Replaceable armour for the left half of a combat robot's 41° metal wedge, 400 a year, has to take scrapes and blows and also meet opponents that arrive off-centre, at least 90 mm from the centreline, while staying within 115 mm of it. Measured from the centreline and up the slope from the wedge's foot, where its flat face leaves the nose bend, it has two 6-32 threads at 73 mm, 17.7 and 32.7 mm up; the metal ends sideways at 81.5 mm and at the top 38.5 mm up, and a fork and an upright fill the middle out to 19.1 mm. Behind that crest lies a level lid, its top 1.5 mm higher and its front edge 4.6 mm back and running from 20.5 to 82 mm out, which blades must not get under; a 6.7 mm screw head stands on it 73 mm out and 13.1 mm back.

Polycarbonate 1.5 mm thick bends and recovers where aluminium would stay dented, and it is cheap enough to replace. A steel-rule die cuts the flat with its two 4 mm holes; both folds are then made hot.

The top folds back by 41° on a 4 mm radius into a flap that lies 0.3 mm above the lid and laps its whole front edge, by 2 to 8 mm. A blade sliding up the slope therefore passes over the joint. The flap's edge is cut back at the outside and stays 1.4 mm clear of the screw head. Its end corners, at (83, 46) and (20, 46) in the flat, lie just beyond the ends of the lid's edge. With corners at (81, 42.8) and (24.8, 44) some 4 mm of that edge would stay bare at each end, and there a blade could get under the lid.

Outward, the sheet runs on as an ear to about 102 mm. Its edge is turned back by 70°, because an overhanging flat edge would flap. The inner edge stays at least 0.9 mm clear of fork and upright.

Both screws are at the outer end, so the inner end only rests on the wedge and can be prised up.

The part in CadQuery (millimetres):

```python
"""Left wedge panel."""

import math
import cadquery as cq

CLEAR_6 = 4.0
SHEET = 1.5
BEND_R = 1.5
CORNER = BEND_R + SHEET
HEIGHT = 30.5
WEDGE_ANGLE = 41
ARMOUR_X = 73
PANEL_SCREW_S = (17.7, 32.7)
ARMOUR = 1.5
LID_FRONT_X = 82
PANEL_FOOT_S, EAR_FOOT_S = -2.5, -1.5  # the panels guard the wedge and end at its nose; the fork does the lifting
FLAP_R, FLAP_GAP = 4, 0.3
FLAP_EDGE = [(83, 46), (69, 48.5), (63.5, 52.4)]  # in the flat, from the ear to the flap's rear edge; the first corner lies beyond the lid's
EAR_LINE = ((99.7, EAR_FOOT_S), (92.3, 37.5))
EAR_ANGLE, EAR_R, EAR_LIP = 70, 2, 3.5
LEFT_PANEL_EDGE = [(29.5, FLAP_EDGE[-1][1]), (20, 46), (20, 22), (20.9, PANEL_FOOT_S)]  # the flap covers the lid's inner corner too
UPRIGHT_X = 12.7


def sin(angle):
    return math.sin(math.radians(angle))


def cos(angle):
    return math.cos(math.radians(angle))


def tan(angle):
    return math.tan(math.radians(angle))


WEDGE_Z = CORNER * (1 + cos(WEDGE_ANGLE))


class Bend:
    """A bend about the line a to b of the flat. What lies right of that line folds, up if the angle is positive."""

    def __init__(self, a, b, angle, radius, thickness):
        self.angle, self.thickness = angle, thickness
        self.k = 0.38 if radius <= thickness else 0.43
        self.allowance = math.radians(abs(angle)) * (radius + self.k * thickness)
        across = cq.Vector(b[1] - a[1], a[0] - b[0], 0).normalized()
        self.plane = cq.Plane(cq.Vector(a[0], a[1], 0) - across * (self.allowance / 2), across, cq.Vector(0, 0, 1))
        self.frame = cq.Location(self.plane)
        self.centre = thickness + radius if angle > 0 else -radius

    def swing(self, part=1.0):
        """Carries the flat, from that part of the way through the bend, to where it is folded; in the bend's frame."""
        return (
            cq.Location((0, 0, self.centre))
            * cq.Location((0, 0, 0), (0, 1, 0), -self.angle * part)
            * cq.Location((-self.allowance * part, 0, -self.centre))
        )

    def band(self, flat, start, end):
        return flat.intersect(
            cq.Workplane(self.plane).center((start + end) / 2, 0).box(end - start, 1000, 4 * self.thickness)
        )

    def knee(self, flat):
        """The bent zone: a true cylinder, ended where the outline crosses it."""
        local = flat.val().moved(self.frame.inverse)

        def section(part):
            x = self.allowance * min(max(part, 1e-4), 1 - 1e-4)
            line = cq.Edge.makeLine(cq.Vector(x, -500, self.thickness / 2), cq.Vector(x, 500, self.thickness / 2))
            ys = [v.Y for v in line.intersect(local).Vertices()]
            y0, y1 = min(ys), max(ys)
            x, spare = self.allowance * part, 0.2
            corners = [(x, y0, -spare), (x, y1, -spare), (x, y1, self.thickness + spare), (x, y0, self.thickness + spare)]
            return cq.Wire.makePolygon([cq.Vector(*c) for c in corners], close=True).moved(self.swing(part))

        ring = (
            cq.Workplane("YZ")
            .center(0, self.thickness / 2)
            .rect(400, self.thickness)
            .revolve(
                abs(self.angle),
                (0, self.centre - self.thickness / 2, 0),
                (-math.copysign(1, self.angle), self.centre - self.thickness / 2, 0),
            )
        )
        ends = cq.Solid.makeLoft([section(k / 6) for k in range(7)])
        return cq.Workplane(obj=ring.intersect(ends).val().moved(self.frame))

    def leaf(self, flat):
        """What lies beyond the bend, folded."""
        beyond = self.band(flat, self.allowance, 500)
        return cq.Workplane(obj=beyond.val().moved(self.frame * self.swing() * self.frame.inverse))


# the bends, in the wedge's frame
corner = (HEIGHT + ARMOUR + FLAP_GAP - WEDGE_Z) / sin(WEDGE_ANGLE)
flap_s = corner - FLAP_R * tan(WEDGE_ANGLE / 2) + Bend((0, 0), (1, 0), -WEDGE_ANGLE, FLAP_R, ARMOUR).allowance / 2
flap = Bend((LID_FRONT_X + EAR_LIP * 2, flap_s), (UPRIGHT_X, flap_s), -WEDGE_ANGLE, FLAP_R, ARMOUR)
ear = Bend(*EAR_LINE, -EAR_ANGLE, EAR_R, ARMOUR)

# the flat
(x0, s0), (x1, s1) = EAR_LINE
reach = ear.allowance / 2 + EAR_LIP
corners = [(x0 - reach / 2, s0), (x0 + reach, s0 + reach / 2), (x1 + reach + 1, s1 - reach / 2), (x1, s1), *FLAP_EDGE, *LEFT_PANEL_EDGE]
flat = (
    cq.Workplane("XY")
    .polyline(corners)
    .close()
    .pushPoints([(ARMOUR_X, s) for s in PANEL_SCREW_S])
    .circle(CLEAR_6 / 2)
    .extrude(ARMOUR)
)

# folded along its bends
solids = []
for bend in (ear, flap):
    solids += [bend.knee(flat), bend.leaf(flat)]
    flat = bend.band(flat, -500, 0)

panel = flat
for solid in solids:
    panel = panel.union(solid)

result = panel
```
